Roll and bend of a robot's wrist meet in this housing. Datum: the point where both axes cross; x forward along the roll axis, y along the bend axis.

Roll reducer, at x −256: pilot 190, twelve M12 on a 166 circle. A bearing cartridge enters there: rim 90 across, 6 long; then 82 to x −182; then 58 to −72. Bend reducer, at y −68: pilot 170, twelve M8 threads on a 190 circle, 23° apart, the gap facing rearward. A second cartridge, 48 across, enters from y 50 to 32, with three M5 screws at radius 34. Drive shafts on both axes meet inside in bevel gears, up to 79 across.

A hand swings 125° each way about y. It sweeps outside radius 79 between y −36 and 60, close round the second cartridge beyond y 60, and outside radius 128 beyond y −42. Fully bent, it comes within 57 of the roll axis at x −150.

The load is 165 kg, 0.62 m from the datum; either reducer can peak at 2,400 N·m. 1,000 a year, in grinding dust.

The hand's sweep shapes everything. Rearward it leaves a neck of less than 57 radius, so I waist the neck to 54 and let it flare to the roll reducer's flange. On the bend axis, a hub of about 63 radius stays inside the hand, and a disc of 124 carries the bend reducer.

Two crossing bores hold the drive shafts, and cores form them. Ductile iron suits that, and it is strong enough in the thin neck. There the section is 106 outside and 86 inside, with a modulus of 66,000 mm³. The load gives 1,620 N × 0.78 m = 1,260 N·m, or 19 MPa. At the bend reducer's peak it is 2,400 × 0.78 / 0.62 = 3,020 N·m, or 46 MPa; common ductile iron yields at 250 MPa or more.

The rear flange is 34 thick under the M12 heads, and its back is cut flat for them. At the peak of 2,400 N·m each of the twelve screws transfers 2,400 / 0.083 / 12 = 2.4 kN.

All seats are machined, with both cartridge seats and the reducer pilot held within 0.05 so that the bevel gears mesh.

CAD program (build123d, mm):

```python
"""Wrist housing."""

import math
from collections import namedtuple
from functools import cache
from build123d import *

FORE_LENGTH = 1280
STOCK = 3  # on cast faces that are machined
LEAD_IN = 0.5
RAMP_ANGLE = 30
REDUCER_RAMP = 2.5
PITCH = {3: 0.5, 4: 0.7, 5: 0.8, 6: 1, 8: 1.25, 10: 1.5, 12: 1.75, 16: 2, 20: 2.5}
CLEAR = {3: 3.4, 4: 4.5, 5: 5.5, 6: 6.6, 8: 9, 10: 11, 12: 13.5, 16: 17.5, 20: 22}
COUNTERBORE = {4: 8, 5: 10, 6: 11, 8: 15, 10: 18, 12: 20, 16: 26, 20: 40}
DRILL_POINT = 140
CENTRE = [(0, 0)]
CUT = Mode.SUBTRACT
Seat = namedtuple("Seat", "name side floor mouth d at cored fit ramp", defaults=((0, 0), 0, False, 0))
Flat = namedtuple("Flat", "name side floor mouth corners")
Holes = namedtuple("Holes", "name side level at d depth thread head reamed frame", defaults=(0, None, False, None))
Groove, BoreGroove = namedtuple("Groove", "d z0 z1"), namedtuple("BoreGroove", "d z0 z1")
Annulus = namedtuple("Annulus", "name side floor mouth inner outer")
Slot = namedtuple("Slot", "name side floor mouth d ends fit", defaults=(False,))


def tapped(name, side, level, at, size, depth):
    return Holes(name, side, level, at, size - PITCH[size], depth + 3 * PITCH[size], (size, depth))


def clear(name, side, level, at, size, depth, sunk=0):
    return Holes(name, side, level, at, CLEAR[size], depth + 1, 0, (COUNTERBORE[size], sunk) if sunk else None)


def grease_way(name, side, level, at, depth):
    """A hole into a gear cavity: M6 for an inlet's nipple, M8 for an outlet's plug."""
    size = 6 if "inlet" in name else 8
    return Holes(name, side, level, [at], size - PITCH[size], depth, (size, size + 6))


def gauge_hole(side, level, at):
    """There is one on each side of a joint; the two pins of the mastering gauge enter them only at the joint's zero"""
    return Holes("zero gauge", side, level, [at], 5, 10, reamed=True)


def polar(r, angle, at=(0, 0)):
    return at[0] + r * math.cos(math.radians(angle)), at[1] + r * math.sin(math.radians(angle))


def beside(r, angle, offset, at=(0, 0)):
    return polar(offset, angle + 90, polar(r, angle, at))


def slot_outline(slot):
    (a, b), r = slot.ends, slot.d / 2
    angle = math.degrees(math.atan2(b[1] - a[1], b[0] - a[0]))
    return [(*beside(u, angle, v, at), r) for at, u, v in ((a, -r, -r), (b, r, -r), (b, r, r), (a, -r, r))]


def ring(d, count, start=0, at=(0, 0)):
    return [polar(d / 2, start + 360 * k / count, at) for k in range(count)]


def groups(start, *rows):
    """Three groups of bolts, between a reducer's three crankshafts; a row is (circle, bolts, degrees between them)."""
    return [polar(d / 2, start + 120 * g + step * (k - (n - 1) / 2)) for g in range(3) for d, n, step in rows for k in range(n)]


def oblong(u0, u1, v0, v1, r=0):
    return [(u0, v0, r), (u1, v0, r), (u1, v1, r), (u0, v1, r)]


def spot(side, level, u=0, v=0):
    return Vector({"x": (level, u, v), "y": (u, level, v), "z": (u, v, level)}[side[-1]])


def way(side):
    return spot(side, -1 if side[0] == "-" else 1)


def on(side, level, at=(0, 0), turn=0):
    """The place of a piece whose z points to that side."""
    return Plane(spot(side, level, *at), (0, 1, 0) if side[-1] == "x" else (1, 0, 0), way(side)).location * Rot(0, 0, turn)


def across(axis, level):
    return {"x": Plane.YZ.offset(level), "y": Plane.XZ.offset(-level), "z": Plane.XY.offset(level)}[axis[-1]]


def outline(corners, plane=Plane.XY):
    """A sketch through corners (u, v) or (u, v, radius)."""
    points, runs = [Vector(*c[:2]) for c in corners], []
    for k, (p, c) in enumerate(zip(points, corners)):
        if len(c) > 2 and c[2]:
            a, b = (points[k - 1] - p).normalized(), (points[(k + 1) % len(points)] - p).normalized()
            half = math.acos(a.dot(b)) / 2
            runs.append([p + a * (c[2] / math.tan(half)), p + (a + b).normalized() * (c[2] / math.sin(half) - c[2]), p + b * (c[2] / math.tan(half))])
        else:
            runs.append([p])
    edges = []
    for run, after in zip(runs, runs[1:] + runs[:1]):
        if len(run) == 3:
            edges.append(Edge.make_three_point_arc(*run))
        if (after[0] - run[-1]).length > 1e-6:
            edges.append(Edge.make_line(run[-1], after[0]))
    return plane * Face(Wire(edges))


def slab(axis, a, b, corners, mode=Mode.ADD):
    extrude(outline(corners, across(axis, a)), b - a, dir=spot(axis, 1), mode=mode)


def boss(axis, a, b, d, at=CENTRE, mode=Mode.ADD):
    with BuildSketch(across(axis, a)) as circles:
        with Locations(*at):
            Circle(d / 2)
    extrude(circles.sketch, b - a, dir=spot(axis, 1), mode=mode)


def barrel(axis, profile, at=(0, 0), mode=Mode.ADD):
    """Revolves a profile of (radius, level) or (radius, level, corner radius)."""
    seat = Plane(on(axis, 0, at))
    revolve(outline(profile, Plane(seat.origin, seat.x_dir, -seat.y_dir)), Axis(seat.origin, seat.z_dir), mode=mode)


def drill(*patterns):
    bores = []
    for holes in patterns:
        r = holes.d / 2
        wide, deep = holes.thread or holes.head or (holes.d, 0)
        step = [(wide / 2, -deep), (r, -deep)] if deep else []
        tip = holes.depth + r / math.tan(math.radians(DRILL_POINT / 2))
        bore = Solid.revolve(outline([(0, 0), (wide / 2, 0), *step, (r, -holes.depth), (0, -tip)], Plane.XZ), 360, Axis.Z)
        bores += [(holes.frame or Location()) * on(holes.side, holes.level, p) * bore for p in holes.at]
    if bores:
        add(bores, mode=CUT)


def machine(features):
    for f in features:
        if isinstance(f, Flat):
            slab(f.side, f.floor, f.mouth, f.corners, CUT)
        elif isinstance(f, Seat) and f.fit:
            r, edge = f.d / 2, f.mouth - math.copysign(f.ramp or LEAD_IN, f.mouth - f.floor)
            flare = f.ramp * math.tan(math.radians(RAMP_ANGLE)) or LEAD_IN
            barrel(f.side[-1], [(0, f.floor), (r, f.floor), (r, edge), (r + flare, f.mouth), (0, f.mouth)], f.at, CUT)
        elif isinstance(f, Groove):
            barrel("z", oblong(f.d / 2, f.d, f.z0, f.z1), mode=CUT)
        elif isinstance(f, BoreGroove):
            boss("z", f.z0, f.z1, f.d, mode=CUT)
        elif isinstance(f, Annulus):
            barrel(f.side[-1], oblong(f.inner / 2, f.outer / 2, f.floor, f.mouth), mode=CUT)
        elif isinstance(f, Slot):
            slab(f.side, f.floor, f.mouth, slot_outline(f), CUT)
        elif isinstance(f, Seat):
            boss(f.side, f.floor, f.mouth, f.d, [f.at], CUT)
    drill(*[f for f in features if isinstance(f, Holes)])


Reducer = namedtuple("Reducer", "d flange spigot body carrier bore case_screw case_bolts grip out_screw out_bolts ratio")
J2_CLOCK, J3_CLOCK = -15, 30  # degrees: where the first group of output screws lies on two of the robot's other reducers
REDUCERS = {
    "J1": Reducer(440, 35, (370, 22), (380, 90), (330, 100), 164, 12, ring(412, 18), 35, 16, groups(0, (276, 5, 18)), 36),
    "J2": Reducer(330, 35, (280, 30), (284, 112), (260, 122), 60, 12, ring(306, 24), 35, 16, groups(J2_CLOCK, (224, 5, 16), (168, 2, 22)), 201),
    "J3": Reducer(295, 30, (248, 30), (252, 86), (228, 96), 60, 12, ring(274, 18), 30, 12, groups(J3_CLOCK, (202, 6, 12), (160, 3, 16)), 185),
    "J4": Reducer(236, 54, (196, 12), (236, 54), (190, 62), 64, 8, ring(214, 16, 11.25), 39, 12, ring(166, 12, 15), 61),
    "J5": Reducer(212, 20, (170, 10), (200, 58), (150, 66), 50, 8, [polar(95, 23 * (k - 5.5)) for k in range(12)], 0, 10, groups(0, (120, 3, 24)), 61),
    "J6": Reducer(186, 34, (146, 10), (186, 34), (130, 40), 36, 8, ring(166, 8, 22.5), 25, 8, ring(102, 12, 15), 81),
}
NOSE = 962
J4_OUT_X = NOSE + REDUCERS["J4"].carrier[1] - FORE_LENGTH
NECK_FLANGE, J5_CASE_Y, DISC_FACE, HUB_FACE = -222, -68, -42, 50
SLEEVE_BOLTS = [polar(34, a) for a in (0, 105, -105)]
WRIST_CUTS = [
    Seat("flange face", "-x", J4_OUT_X - 4, J4_OUT_X - 4 - STOCK, 220, cored=60),
    Seat("J4 carrier pilot", "-x", J4_OUT_X, J4_OUT_X - 4, REDUCERS["J4"].carrier[0], cored=76, fit=True),
    Seat("cartridge rim", "-x", J4_OUT_X + 6, J4_OUT_X, 92, cored=76),
    Seat("cartridge seat", "-x", -179, J4_OUT_X + 6, 82, cored=76, fit=True),
    Annulus("screw seats", "-x", NECK_FLANGE, NECK_FLANGE + 12, 128, 220),  # the cut runs out on the neck's fillet
    clear("J4 carrier", "-x", J4_OUT_X, REDUCERS["J4"].out_bolts, 12, NECK_FLANGE - J4_OUT_X),
    grease_way("grease outlet", "+z", 54, (-120, 0), 18),
    gauge_hole("-z", -105, (-240, 0)),
    gauge_hole("+z", 125, (0, -61)),
    tapped("equipment", "+y", 104, [(-238, 0)], 8, 12),
    Seat("J5 case face", "-y", J5_CASE_Y, J5_CASE_Y - STOCK, 262, cored=90),
    Seat("J5 case pilot", "-y", J5_CASE_Y + 11, J5_CASE_Y, REDUCERS["J5"].spigot[0], cored=96, fit=True, ramp=REDUCER_RAMP),
    Seat("hub face", "+y", HUB_FACE, HUB_FACE + 6, 90, cored=42),
    Seat("cross cartridge seat", "+y", 23, HUB_FACE, 48, cored=42, fit=True),
    tapped("cross cartridge", "+y", HUB_FACE, SLEEVE_BOLTS, 5, 11),
    clear("J5 case", "+y", DISC_FACE, REDUCERS["J5"].case_bolts, 8, DISC_FACE - J5_CASE_Y, STOCK),
]


@cache
def wrist_skin():
    with BuildPart() as skin:
        rear = J4_OUT_X - 4 - STOCK
        barrel("x", [(0, rear), (104, rear), (104, NECK_FLANGE + STOCK, 5), (64, NECK_FLANGE + STOCK, 8), (54, -165, 100), (53, -20), (0, -20)])
        barrel("y", [(0, J5_CASE_Y - STOCK), (124, J5_CASE_Y - STOCK), (124, DISC_FACE - 6, 8), (110, DISC_FACE - 5), (107, DISC_FACE), (64, DISC_FACE, 12), (62, HUB_FACE + 6, 10), (0, HUB_FACE + 6)])
    return skin.part


@cache
def wrist_room():
    with BuildPart() as room:
        barrel("x", [(0, -290), (38, -290), (38, -180), (43, -180), (43, -20), (0, -20)])
        barrel("y", [(0, -100), (48, -100), (48, 24, 6), (21, 24), (21, 80), (0, 80)])
    return room.part


skin = wrist_skin()
room = wrist_room()
features = WRIST_CUTS

with BuildPart() as casting:
    add(skin)
    add(room, mode=CUT)
    machine(features)

result = casting.part
```
